Each end of a concrete screed's blade hangs on a small carrier that an actuator moves 50 mm up and down; two of these side plates, 36 mm apart, make up its fork. Datum is the actuator's lower pin. Two 120 mm guide links have their pins 50 mm in front of it, 50 and 130 mm down. The carrier's front plate has its rear face 124 mm in front and reaches from 84 to 192 mm down. All pins are hollow and clamped by M10 bolts.

In the worst case, at the low end of the travel, the lower link pushes with 5.4 kN and the upper pulls with 3.9 kN, while the actuator gives 1.3 kN. In the same planes, 52 mm behind the datum, stand the plates of the head's frame, and the carrier swings 11 mm toward them at the ends of its travel. An electric actuator lifts the whole head, and the machine's body, on its two wheels, has to balance it, so weight counts. 800 a year.

Forces and pins all lie in one plane, so this is a flat plate. 5052-H32 keeps it light and can be laser cut and welded to the front plate. It is 4 mm thick: half of the lower link's 5.4 kN on a 10 mm bolt gives 2,700 / (10 x 4) = 68 MPa of bearing pressure.

The straight front edge is 92 mm high, 8 mm shorter than the front plate at each end, which leaves a ledge for the weld. From there the outline runs back round both link pins and narrows to an ear round the actuator's pin.

The ear reaches 17 mm past its pin. That leaves about 12 mm of metal round the hole, and still 24 mm to the frame's plates at either end of the travel. The three 10.2 mm holes are drilled through both plates in line after welding, so the pins don't bind.

The model, in build123d:

```python
"""Carrier cheek. About the actuator's lower pin."""

from math import radians, sin, tan
from build123d import *

HEAD_T = 4
PIN_HOLE = 10.2
BLADE_X = 1280
BLADE_BOX = 32
BLADE_BACK = BLADE_X + BLADE_BOX
LINK_L = 120
LINK_X = 1525
LINK_Z = (255, 175)
JACK_EYE = (1455, 305)
HANGER_T = 8
PAD_T = 3
CARRIER_X = BLADE_BACK + HANGER_T + PAD_T
CARRIER_T = 8
CARRIER_Z = (113, 221)


def less(point, datum):
    return (point[0] - datum[0], point[1] - datum[1], *point[2:])


def outline(corners, datum=(0, 0)):
    """A face through corners (u, v) or (u, v, radius), measured from datum."""
    spots = [Vector(*less(c, datum)[:2]) for c in corners]
    runs, edges = [], []
    for k, spot in enumerate(spots):
        radius = corners[k][2] if len(corners[k]) > 2 else 0
        back, on = (spots[k - 1] - spot).normalized(), (spots[(k + 1) % len(spots)] - spot).normalized()
        half = radians(back.get_angle(on)) / 2
        runs.append((spot + back * radius / tan(half), spot + on * radius / tan(half)))
        if radius:
            edges.append(Edge.make_three_point_arc(runs[-1][0], spot + (back + on).normalized() * radius * (1 / sin(half) - 1), runs[-1][1]))
    edges += [Edge.make_line(runs[k - 1][1], run[0]) for k, run in enumerate(runs) if (runs[k - 1][1] - run[0]).length > 1e-6]
    face = Face(Wire.combine(edges)[0])
    return face if face.normal_at().Z > 0 else -face


front, x, ear = CARRIER_X + CARRIER_T, LINK_X - LINK_L, 17
with BuildPart() as plate:
    with BuildSketch():
        add(outline([(front, CARRIER_Z[0] + 8), (x + 20, LINK_Z[1] - 22, 18), (x + 20, LINK_Z[0] + 8, 20), (JACK_EYE[0] + ear, JACK_EYE[1] - 10, 16), (JACK_EYE[0] + ear, JACK_EYE[1] + ear, 16),
                     (x + 15, JACK_EYE[1] + ear, 25), (front, CARRIER_Z[1] - 8)], JACK_EYE))
        with Locations((0, 0), *[less((x, z), JACK_EYE) for z in LINK_Z]):
            Circle(PIN_HOLE / 2, mode=Mode.SUBTRACT)
    extrude(amount=HEAD_T / 2, both=True)

result = plate.part
```
